Where a robot's cables come up out of the turntable they arch over in a 70 mm sleeve. We want a fence beside that arch, so that a slack harness can't lean toward the shoulder.

The fence stands on a small raised pad of the turntable with two M8 threads, 32 mm apart. The line through them runs parallel to the fence and passes 135 mm from the axis of the cable tube. The sleeve's highest point is 128 mm above the pad. The fence must keep at least 96 mm from the tube's axis, as the tube's flange reaches out to 95 mm, and nothing of it may reach more than 153 mm from that axis, as the shoulder's casting begins there; both are measured square to the fence. The turntable's surface beside the pad is 6 mm lower.

Cables may push with 150 N at any height, and must not be cut or chafed. One for each of 200 robots a year.

Height comes first. The fence is 174 mm high, 46 mm more than the top of the sleeve, so a slack loop can't climb over. It is 110 mm wide, against a sleeve of 70.

A single folded sheet gives both fence and foot: 6 mm S235, cut by laser. The foot points away from the cables, so its screws lie behind the fence, where no cable rubs on them. The fence's near side is then 98 mm from the tube's axis and the foot's end 149 mm, both within the limits.

The foot is 60 mm wide, to suit the pad, and only that width is bent. A push of 150 N at the top gives about 26 N m. Across the two 9 mm holes 42 mm of the foot is left, which bears 103 MPa, less than half of what S235 yields at.

All four corners of the fence have a 6 mm radius, and its edges are rounded to 2 mm on the cables' side. Tumbling and a black powder coat take the edge off the rest, but by no more than about 0.5 mm; a sleeve that is pressed on such an edge with 150 N, or on a square corner, would chafe. The rounding is milled while the sheet is still flat. It stops 8 mm to either side of the bend, where the cutter would run into the foot. No sleeve rubs there: that edge is 14 mm above the pad, and even a sleeve that lies on the turntable touches the fence at 29 mm.

CAD program (CadQuery, mm):

```python
"""Cable guard. The piece's origin lies on the pad's top, midway along the fence and, square to it, 112 mm from the cable tube's axis, which is 23 mm nearer than the screws; x runs along the fence, y away from the tube and z up."""

import cadquery as cq

CLEARANCE = {4: 4.5, 5: 5.5, 6: 6.6, 8: 9, 10: 11, 12: 13.5, 16: 17.5, 20: 22}
ANGLE_THICK = 6
ANGLE_BEND = 8  # inner radius

FOOT = (-30, 30, 37)  # from x, to x, length
FOOT_HOLES = [(x, 23) for x in (-16, 16)]

t, r = ANGLE_THICK, ANGLE_BEND
x0, x1, length = FOOT
w0, w1, high = (-55, 55, 174)  # from x, to x, height

foot = (
    cq.Workplane("XY")
    .moveTo((x0 + x1) / 2, length / 2)
    .rect(x1 - x0, length)
    .extrude(t)
    .edges("|Z and >Y")
    .fillet(5)
)
bend = (
    cq.Workplane("XZ")
    .moveTo((x0 + x1) / 2, t / 2)
    .rect(x1 - x0, t)
    .revolve(90, (0, t + r, 0), (-1, t + r, 0))
)
# keeps the fence's rounding clear of the bend
root = (
    cq.Workplane("XZ", origin=(0, -r, 0))
    .moveTo((x0 + x1) / 2, t + r + 5)
    .rect(x1 - x0 + 16, 10)
    .extrude(t)
)
# rounded on the cables' side
fence = (
    cq.Workplane("XZ", origin=(0, -r, 0))
    .moveTo((w0 + w1) / 2, (t + r + high) / 2)
    .rect(w1 - w0, high - t - r)
    .extrude(t)
    .edges("|Y")
    .fillet(6)
    .faces("<Y")
    .edges()
    .fillet(2)
)
holes = cq.Workplane("XY").pushPoints(FOOT_HOLES).circle(CLEARANCE[8] / 2).extrude(t)

result = foot.union(bend).union(fence.union(root)).cut(holes)
```
